Machine builders will bolt their own grippers to our robot, so its last piece must offer a tool face to ISO 9409-1-100-6-M8: six M8 on a 100 mm circle, a 63 mm pilot recess and an 8 mm dowel hole on the same circle. Our own gripper centres on the outside instead, in a seat of 125 mm that is 2 mm deep.

On the other side is a reducer's output face. It has a 40 mm recess 5 mm deep, six M8 threads 17 mm deep in three pairs at 40 mm radius (pairs centred on 90°, 210° and 330°, 30° between the two), and a locating pin of 8 mm at 38 mm radius, at 30°. The pin has a collar 11 mm across and 1.9 mm thick that must be trapped in the joint.

Gripper and load weigh 40 kg, and the peak torque is 515 N m. A gauge pin of 8 mm must find the zero position from the side. Make 150 a year.

Everything centres on one axis, so I turn the flange from a sawn disc and then drill, ream and tap it. The material is 42CrMo4, because builders will use these threads again and again. It is blackened.

The outside is 124.95 mm, to enter the gripper's seat. A spigot 4 mm high centres the flange in the reducer.

Thickness is 25 mm. The reducer's screws go in from the tool face, with their heads sunk 9 mm so that nothing stands proud. That leaves 16 mm under the head, and an M8 × 30 then engages 14 mm. The tool's own threads are also 14 mm deep and end blind.

The 8 mm hole for the reducer's pin is reamed right through, with a seat of 12 × 2 mm on top for the collar. The gauge hole enters the rim 12 mm above the tool face.

The part in CadQuery (millimetres):

```python
"""Tool flange."""

import math
import cadquery as cq


def polar(r, angle):
    return r * math.cos(math.radians(angle)), r * math.sin(math.radians(angle))


WRIST_DROP = 252
WRIST_OUTPUT = 38
ZERO_PIN = 8
NECK_Z = -81
COLLAR_SEAT = (12, 2)
CUP_HEIGHT = 34
COLLAR = 11
WASHER = 2
VALVE_PLATE = 12
LID = 10
BODY_HEIGHT = 28
ADAPTER = (218, 264, 12)
GASKET = 1
VALVE_Z = CUP_HEIGHT + COLLAR + WASHER
LID_Z = VALVE_Z + VALVE_PLATE + GASKET
BODY_Z = LID_Z + LID
ADAPTER_Z = BODY_Z + BODY_HEIGHT
ADAPTER_TOP = ADAPTER_Z + ADAPTER[2]
FLANGE_D, FLANGE_CIRCLE, FLANGE_PILOT, FLANGE_SINK = 125, 100, 63, 2  # ISO 9409-1-100-6-M8
FLANGE = WRIST_DROP + NECK_Z - WRIST_OUTPUT - ADAPTER_TOP + FLANGE_SINK
OUTPUT_SCREWS, OUTPUT_PILOT, OUTPUT_DOWEL = [polar(40, a + b) for a in (90, 210, 330) for b in (-15, 15)], 40, polar(38, 30)
TOOL_SCREWS = [polar(FLANGE_CIRCLE / 2, 30 + 60 * k) for k in range(6)]
TOOL_DOWEL = (FLANGE_CIRCLE / 2, 0)


def drill(plane, spots, d, depth):
    """Drills with their points, that go from spots on a workplane along its normal."""
    point = d / 2 * math.tan(math.radians(20))
    bit = (
        cq.Workplane("XZ")
        .polyline([(0, 0), (d / 2, 0), (d / 2, depth), (0, depth + point)])
        .close()
        .revolve(360, (0, 0), (0, 1))
        .val()
    )
    return plane.pushPoints(spots).eachpoint(lambda spot: bit.moved(spot), True)


bottom = cq.Workplane("XY")
rim = cq.Workplane("XZ", origin=(0, FLANGE_D / 2, 12))

# disc with the tool's pilot below and the output's pilot on top
part = (
    cq.Workplane("XY")
    .circle((FLANGE_D - 0.05) / 2)
    .extrude(FLANGE)
    .faces(">Z")
    .edges()
    .chamfer(2)
    .cut(bottom.circle(FLANGE_PILOT / 2).extrude(6))
    .faces("<Z")
    .edges()
    .chamfer(0.5)
    .union(bottom.workplane(offset=6).circle((OUTPUT_PILOT - 0.03) / 2).extrude(FLANGE + 4 - 6))
    .faces(">Z")
    .edges()
    .chamfer(0.5)
)

# reducer screws and their seats
part = part.cut(bottom.pushPoints(OUTPUT_SCREWS).circle(14 / 2).extrude(9))
part = part.cut(drill(bottom.workplane(offset=9), OUTPUT_SCREWS, 9, FLANGE - 8))

# tool screws, M8
part = part.cut(drill(bottom, TOOL_SCREWS, 6.8, 14 + 2 * 1.25))
part = part.cut(bottom.pushPoints(TOOL_SCREWS).circle(8 / 2).extrude(14))

# tool dowel
part = part.cut(drill(bottom, [TOOL_DOWEL], 8 - 0.2, 9 + 1))
part = part.cut(bottom.pushPoints([TOOL_DOWEL]).circle(8 / 2).extrude(9))

# output dowel and collar seat
part = part.cut(bottom.pushPoints([OUTPUT_DOWEL]).circle(8 / 2).extrude(FLANGE + 0.3))
part = part.cut(
    bottom.workplane(offset=FLANGE - COLLAR_SEAT[1])
    .pushPoints([OUTPUT_DOWEL])
    .circle(COLLAR_SEAT[0] / 2)
    .extrude(COLLAR_SEAT[1])
)

# zero of axis 4
part = part.cut(drill(rim, [(0, 0)], ZERO_PIN - 0.2, 5 + 1))
part = part.cut(rim.circle(ZERO_PIN / 2).extrude(5))

result = part
```
